At the far end of a belt axis, a housing must hold the idler pulley against the end of an extruded body. Take x outward from the body's end face, y from its centre line, z from the table.

The pulley has 28 mm flanges and is 19 wide. It turns on a sleeve 22 long with an 8 mm bore, axis at x = 22.5, z = 25. Its fixed axle is 8 mm with a 12 mm head, 2 thick, which must not stand out at the front. The body is open inside, 18 wide from z = 2.5 to 7. Two steel straps, 4 x 10, come out of its side slots to x = 42. Their outer faces are at y = ±18.5, with M5 threads at x = 5 and 37, z = 12.5. A rubber buffer, 5 x 10, sticks to your inner face at y = 19.6, z = 34.5.

The belt pulls the pulley toward the body with up to 370 N. 120 a year.

The belt pushes the housing against the body, so the face takes the 370 N and the straps only keep it in place. That suits a block milled from 6061 and anodised black.

It is 44 wide and 41.5 high at its shoulders, which backs nearly all of the buffer. The pulley's chamber is 22.4 wide, leaving the sleeve 0.4 of play, and 31 high for the 28 mm flanges. Both axle holes are reamed in line. A 13 mm counterbore, 3 deep, sinks the head. The thinner wall keeps 7.4 of bearing length after the hole's lead-in, so pressure is 185 / (8 x 7.4) = 3 MPa.

A tongue 17.7 wide and 6 long centres the housing in the body. Slots of 5.2, open underneath, take the straps, whose screws pass the 3.5 side walls. The outer end leans in 6 at the top and has a ribbed crown.

The model, in FreeCAD:

```python
"""Idler housing."""

import math

import FreeCAD as App
import Part
from FreeCAD import Vector

SIDE_SLOT = 12.5
SIDE_LIP = 18.5
AXIS_H = 25
IDLER_IN = 22.5
HOUSING_H, HOUSING_R, RIM_R = 41.5, 4, 2
CROWN_W, CROWN_H, CROWN_OUT, CROWN_R, RIBS, RIB_W, RIB_H = 26, 4, 3, 7, 6, 3, 1
TONGUE_L, TONGUE_W, TONGUE_Z, TONGUE_LEAD = 6, 17.7, (2.65, 7), 0.8  # locates a housing in the body
CHAMBER_W, CHAMBER_H, CHAMBER_PAST, CHAMBER_R = 22.4, 31, 15, 4.2  # the room of a pulley, and how far it goes past the axis
IDLER_L, IDLER_W, IDLER_LEAN = 50, 44, 6
RECESS_W, RECESS_R, RECESS_DEPTH, RECESS_CORNER = 12, 8.5, 0.6, 1.5  # under the axle's head
SHAFT_D = 8
SEAT_LEAD = 0.4
AXLE_HEAD_D = 12
AXLE_SINK = 3
STRAP_TO = 42
STRAP_SCREWS = (5, 37)
STRAP_SLOT_W, STRAP_SLOT_H = 5.2, SIDE_SLOT + 5.2  # open underneath
BACK = Vector(0, 1, 0)


def block(x0, x1, y0, y1, z0, z1):
    return Part.makeBox(x1 - x0, y1 - y0, z1 - z0, Vector(x0, y0, z0))


def bore(start, way, d, depth):
    return Part.makeCylinder(d / 2, depth, Vector(*start), way)


def lead_in(start, way, d, size):
    """Chamfers the mouth of a bore."""
    return Part.makeCone(d / 2 + size, d / 2, size, Vector(*start), way)


def housing_side(length, lean, grow_out=0, grow_up=0, r=HOUSING_R):
    """The side view of an end housing: the face toward the body at 0, the outer end leaning in at the top."""
    top = HOUSING_H + grow_up
    corner = Vector(length + grow_out - lean, 0, top)
    reach = r / math.tan((math.pi / 2 + math.atan(lean / top)) / 2)
    arc_start = corner + Vector(lean, 0, -top).normalize() * reach
    arc_end = corner - Vector(reach, 0, 0)
    center = arc_end - Vector(0, 0, r)
    arc_mid = center + (corner - center).normalize() * r
    outline = Part.makePolygon([arc_end, Vector(0, 0, top), Vector(0, 0, 0), Vector(length + grow_out, 0, 0), arc_start])
    arc = Part.Arc(arc_start, arc_mid, arc_end).toShape()
    return Part.Face(Part.Wire(outline.Edges + [arc]))


def slab(side, y, width):
    """A side view made solid, with its middle at y."""
    return side.translated(Vector(0, y - width / 2, 0)).extrude(Vector(0, width, 0))


RIB_PITCH = (CROWN_W - RIB_W) / (RIBS - 1)
CROWN, CROWN_ROOT = (CROWN_OUT, CROWN_H, CROWN_R), (CROWN_OUT - RIB_H, CROWN_H - RIB_H, CROWN_R - RIB_H)


def pocket(y0, y1, height, depth):
    """Goes into a housing from its face, level with the pulley's axis."""
    room = block(0, depth, y0, y1, AXIS_H - height / 2, AXIS_H + height / 2)
    return room.makeFillet(CHAMBER_R, [e for e in room.Edges if e.BoundBox.XLength > 1])


def housing(length, width, lean, axis_x):
    """A block with a ribbed crown, a tongue that locates it in the body, and the pulley's room."""
    body = slab(housing_side(length, lean), 0, width)
    rim = [e for e in body.Edges
           if abs(e.CenterOfMass.y) > width / 2 - 0.1 and e.CenterOfMass.x > 0.1 and e.CenterOfMass.z > 0.1]
    body = body.makeFillet(RIM_R, rim)
    crown = [slab(housing_side(length, lean, *CROWN_ROOT), 0, CROWN_W)]
    for k in range(RIBS):
        crown.append(slab(housing_side(length, lean, *CROWN), (k - (RIBS - 1) / 2) * RIB_PITCH, RIB_W))
    tongue = block(-TONGUE_L, 0, -TONGUE_W / 2, TONGUE_W / 2, *TONGUE_Z)
    tongue = tongue.makeChamfer(TONGUE_LEAD, [e for e in tongue.Edges if e.CenterOfMass.x < -TONGUE_L + 0.1])
    body = body.multiFuse(crown + [tongue]).removeSplitter()
    return body.cut(pocket(-CHAMBER_W / 2, CHAMBER_W / 2, CHAMBER_H, axis_x + CHAMBER_PAST))


STRAP_SLOT_Y, STRAP_SLOT_END = SIDE_LIP - STRAP_SLOT_W / 2, STRAP_TO + 0.5


def strap_slot(y):
    """Open at the face toward the body, round at its far end."""
    r = STRAP_SLOT_W / 2
    near, far = Vector(STRAP_SLOT_END, y - r, 0), Vector(STRAP_SLOT_END, y + r, 0)
    outline = Part.makePolygon([far, Vector(-1, y + r, 0), Vector(-1, y - r, 0), near])
    end = Part.Arc(near, Vector(STRAP_SLOT_END + r, y, 0), far).toShape()
    return Part.Face(Part.Wire(outline.Edges + [end])).extrude(Vector(0, 0, STRAP_SLOT_H))


def head_recess(y):
    """Runs up from the underside to a round edge about the axle, with rounded corners."""
    half = RECESS_W / 2
    axis = Vector(IDLER_IN, y, AXIS_H)
    # the corner's center lies RECESS_CORNER from both the side and the round edge
    dx = half - RECESS_CORNER
    dz = -math.sqrt((RECESS_R + RECESS_CORNER) ** 2 - dx ** 2)

    def corner(s):
        center = axis + Vector(s * dx, 0, dz)
        side = center + Vector(s * RECESS_CORNER, 0, 0)
        inner = center + (axis - center).normalize() * RECESS_CORNER
        mid = center + ((side + inner) * 0.5 - center).normalize() * RECESS_CORNER
        return side, mid, inner

    right_side, right_mid, right_inner = corner(1)
    left_side, left_mid, left_inner = corner(-1)
    outline = Part.makePolygon([left_side, Vector(IDLER_IN - half, y, -1), Vector(IDLER_IN + half, y, -1), right_side])
    edges = outline.Edges + [
        Part.Arc(right_side, right_mid, right_inner).toShape(),
        Part.Arc(right_inner, axis - Vector(0, 0, RECESS_R), left_inner).toShape(),
        Part.Arc(left_inner, left_mid, left_side).toShape(),
    ]
    return Part.Face(Part.Wire(edges)).extrude(Vector(0, RECESS_DEPTH, 0))


face = -IDLER_W / 2
part = housing(IDLER_L, IDLER_W, IDLER_LEAN, IDLER_IN)
for s in (-1, 1):
    part = part.cut(strap_slot(s * STRAP_SLOT_Y))
part = part.cut(bore((IDLER_IN, face, AXIS_H), BACK, SHAFT_D, IDLER_W))
part = part.cut(bore((IDLER_IN, face, AXIS_H), BACK, AXLE_HEAD_D + 1, AXLE_SINK))
part = part.cut(lead_in((IDLER_IN, face + AXLE_SINK, AXIS_H), BACK, SHAFT_D, SEAT_LEAD))
for s in (-1, 1):
    for x in STRAP_SCREWS:
        part = part.cut(bore((x, s * face, SIDE_SLOT), Vector(0, s, 0), 5.5, IDLER_W / 2 - SIDE_LIP))
part = part.cut(head_recess(face))

result = part.removeSplitter()
Part.show(result)
```
